- Upper half of the gearbox that turns and lifts a robot's mop pad; 600,000 a year.
- Datum: motor axis on the case's top face; x to the pad axis, z down.
- Motor above: Ø27.7, boss Ø10 to z 2, M2.5 holes at (0, ±8).
- Gear pins Ø2 at (14, 0), (35, 0). Bush 10 × 14 × 5 at (59, 0), z −3 to 2.
- Largest gear: radius 20 round the pad axis.
- Cover closes at z 14.2; 2.2 mm screws at (−14.8, 0), (44, ±19).
- One of the two swings 47° in a fixed ring: bore Ø32.2, z −4.8 to −1.3.
- Lift gear motor: gearbox 12 × 10 × 9, front at x 45, axis z −14.3. Its cam, Ø17.2 and 5.5 off centre, turns at x 46.8–49.8 and needs a homing stop.
- Hood sits at z −19.3, screws (37, ±11).
- Peak: 0.6 N m at the pad, 31 N on the last teeth.
- Damp, warm.

The case must hold gear centres under load in damp warmth, so it is glass-filled nylon. Every feature lies along z, and the mould needs no slide.

Round the motor stands a sleeve of 32 mm, 6.5 mm long, with a 28.1 mm bore. It serves as a trunnion in the ring. A 35 mm collar below, 1.2 mm high, stops 0.1 mm short of the ring and takes the thrust.

The floor is 2 mm thick and the side walls about 1.8 mm. If this half alone carried the second pin's 31 + 9 N, the hole would see 40/(2 × 2) = 10 MPa. The bush is pressed into 13.95 mm, and a lip keeps it in.

On top, two cross ribs cradle the lift gearbox, and a low lug in front stops it from sliding forwards. The hood clamps it from above, so it needs no screws of its own. A rib beside the cam gives it a place to find zero.

The model, in CadQuery:

```python
"""Mop case."""

import math
import cadquery as cq

WALL = 2
DRAFT = 0.6
PLAY = 0.2
SMALL_BOSS = 4.6
SMALL_PILOT = 1.75
COVE = WALL / 2
PINION = 12
STAGES = [(0.5, 44), (0.7, 48), (0.8, 48)]  # module, teeth of the wheel
FIRST_X, SECOND_X, ARM = [sum(m * (PINION + z) / 2 for m, z in STAGES[:k]) for k in (1, 2, 3)]
CASE_DEEP = 14.2
CASE_NOSE_R = 18
CASE_TAIL_R = 23
SLEEVE_D = 32
SLEEVE = 6.5
CASE_SCREWS = [(-14.8, 0), (44, 19), (44, -19)]
GEAR_PIN = 2
PIN_PAD = 4.5
BUSH = (10, 14, 5)
BUSH_LIP, BUSH_LIP_D = 0.8, 12.6  # a bush is shut in between this lip and its gear
MOTOR_D = 27.7
MOTOR_SCREW_Y = 8
MOP_Z = 40.7
CAM_D = 17.2
CAM_Z = 55
CAM_FACE = 45
HOOD_SCREWS = [(37, 11), (37, -11)]


def level(z):
    return cq.Workplane("XY", origin=(0, 0, z))


def pins(sites, d, a, b, draft):
    """Round pins of diameter d at level a, drawn to level b; draft narrows them on the way."""
    start, end = d / 2, d / 2 - abs(b - a) * math.tan(math.radians(draft))
    low, high = (start, end) if a < b else (end, start)
    cone = cq.Solid.makeCone(low, high, abs(b - a), cq.Vector(0, 0, min(a, b)))
    return cq.Workplane("XY").pushPoints(sites).eachpoint(lambda loc: cone.moved(loc), True)


def bosses(sites, d, root, tip):
    return pins(sites, d, tip, root, -DRAFT)


def pilots(sites, d, mouth, end):
    """Deep holes for thread-forming screws, on tapered pins."""
    return pins(sites, d + 0.05, mouth, end, DRAFT)


def rib(x0, x1, y0, y1, root, tip):
    """A drafted block with the given outline at its tip."""
    grow = abs(tip - root) * math.tan(math.radians(DRAFT))
    return (
        cq.Workplane("XY", origin=((x0 + x1) / 2, (y0 + y1) / 2, root))
        .rect(x1 - x0 + 2 * grow, y1 - y0 + 2 * grow)
        .extrude(tip - root, taper=DRAFT)
    )


def case_outline(grow=0):
    """The taut outline round nose and tail, at the mouth of the case."""
    nose, tail = CASE_NOSE_R + grow, CASE_TAIL_R + grow
    x = (CASE_NOSE_R - CASE_TAIL_R) / ARM
    y = math.sqrt(1 - x * x)
    return (
        level(CASE_DEEP)
        .moveTo(nose * x, nose * y)
        .threePointArc((-nose, 0), (nose * x, -nose * y))
        .lineTo(ARM + tail * x, -tail * y)
        .threePointArc((ARM + tail, 0), (ARM + tail * x, tail * y))
        .close()
    )


def deep(z):
    """A height above the floor, as z of a mop's gear case, which hangs upside down."""
    return MOP_Z - z


# the upright corners between the screw bosses and the wall
boss_corners = (
    cq.selectors.BoxSelector((-17, -3, 5), (-15, 3, 11))
    + cq.selectors.BoxSelector((41, 19.3, 5), (47, 21, 11))
    + cq.selectors.BoxSelector((41, -21, 5), (47, -19.3, 11))
)

case = (
    case_outline(-0.1).extrude(-CASE_DEEP, taper=DRAFT)
    .cut(case_outline(-1.9).extrude(WALL - CASE_DEEP, taper=DRAFT))
    .union(bosses(CASE_SCREWS, SMALL_BOSS, 1, CASE_DEEP))
    .edges(boss_corners)
    .fillet(COVE)
    .edges()
    .filter(lambda e: abs(e.Center().z - WALL) < 0.01)
    .chamfer(COVE - PLAY)
)

# trunnion round the motor
trunnion = pins([(0, 0)], SLEEVE_D, 0, -SLEEVE, DRAFT).cut(
    pins([(0, 0)], MOTOR_D + 0.4, 0, -SLEEVE, -DRAFT)
)
case = (
    case.union(trunnion)
    .union(level(0).circle((SLEEVE_D + 3) / 2).circle((SLEEVE_D - 1) / 2).extrude(-1.2))
    .cut(pilots(CASE_SCREWS, SMALL_PILOT, CASE_DEEP, WALL))
)

# seats of the bush and the gear pins
case = (
    case.union(
        level(0)
        .center(ARM, 0)
        .circle((BUSH[1] + 4) / 2)
        .circle(BUSH_LIP_D / 2)
        .extrude(WALL - BUSH[2] - BUSH_LIP)
    )
    .union(level(0).center(SECOND_X, 0).circle(PIN_PAD / 2).extrude(-1))
    .cut(level(WALL - BUSH[2]).center(ARM, 0).circle((BUSH[1] - 0.05) / 2).extrude(BUSH[2]))
    .cut(level(0).pushPoints([(FIRST_X, 0), (SECOND_X, 0)]).circle((GEAR_PIN - 0.02) / 2).extrude(WALL))
)

# openings for the boss and the screws of the motor's face
case = case.cut(level(0).circle(10.1 / 2).extrude(WALL)).cut(
    level(0).pushPoints([(0, MOTOR_SCREW_Y), (0, -MOTOR_SCREW_Y)]).circle(2.8 / 2).extrude(WALL)
)

for x in (CAM_FACE - 9, CAM_FACE - 2.4):
    case = case.union(rib(x - 1.6, x, -10, 10, 0, deep(CAM_Z + 5)))
case = case.union(rib(CAM_FACE - 2.8, CAM_FACE + 1.4, -2, 2, 1, deep(CAM_Z - 2.5)))
# the cam finds its zero against this
case = case.union(
    rib(CAM_FACE - 3, CAM_FACE + 5, CAM_D / 2 + PLAY, CAM_D / 2 + 2.2, 1, deep(CAM_Z - 3.5))
)
case = case.union(bosses(HOOD_SCREWS, SMALL_BOSS, 1, deep(CAM_Z + 5)))
case = case.cut(pilots(HOOD_SCREWS, SMALL_PILOT, deep(CAM_Z + 5), deep(CAM_Z - 10)))

# cradle for the gearbox of an N20
case = case.cut(rib(CAM_FACE - 9, CAM_FACE, -6, 6, deep(CAM_Z + 6), deep(CAM_Z - 5)))
half = [(4, deep(CAM_Z - 5)), (6.1, deep(CAM_Z - 2.4)), (6.2, deep(CAM_Z + 6))]
case = case.cut(
    cq.Workplane("YZ", origin=(CAM_FACE - 12, 0, 0))
    .polyline(half + [(-y, z) for y, z in half[::-1]])
    .close()
    .extrude(4)
)

result = case
```
